The 45 kg battery of a mobile robot slides into a bay until it meets a steel stop. Something must sit between the two, so that the case isn't dented and doesn't rattle.
- The stop is an upright plate, 200 mm wide and 45 high, with its top corners rounded to 8 mm. It is welded to the bay's floor along its foot.
- The battery's flat front face is 268 mm wide and covers the whole stop.
- Two adjusting feet push the battery forward from behind, 28 mm above the bay's floor and 60 mm to each side of the middle, with up to 981 N each.
- The gap between stop and battery may be up to 10 mm.
- The part must stay in place when the battery is out.
- Quantity: 300 a year.

Natural rubber, 6 mm thick, is cut by laser from flat sheet and bonded to the stop, so it stays there when the battery is drawn out. No mould is needed.

The pad is 180 × 34 mm with 4 mm corners. It ends 10 mm inside the stop at each side and 3 mm below its top, so no edge hangs over to be caught by the battery. It starts 8 mm above the bay's floor, clear of the weld at the stop's foot.

Its middle is 25 mm up, against 28 for the feet, so their push passes almost straight through and hardly tips the battery.

With both feet at their limit the rubber sees 1,962 / 6,120 mm² = 0.32 MPa, a light pressure for it. The pad also spans both feet, which lie 60 mm from the middle.

The model, in OpenSCAD:

```openscad
// Battery pad.

$fn = 96;

BATTERY_STOP_H = 45;
BATTERY_PAD_T = 6;

// A rectangle from (x0, y0) to (x1, y1) with corner radius r.
module window(x0, x1, y0, y1, r = 20) {
    translate([x0 + r, y0 + r])
        offset(r)
            square([x1 - x0 - 2 * r, y1 - y0 - 2 * r]);
}

rotate([90, 0, 0])
    linear_extrude(BATTERY_PAD_T)
        window(-90, 90, 8, BATTERY_STOP_H - 3, 4);
```
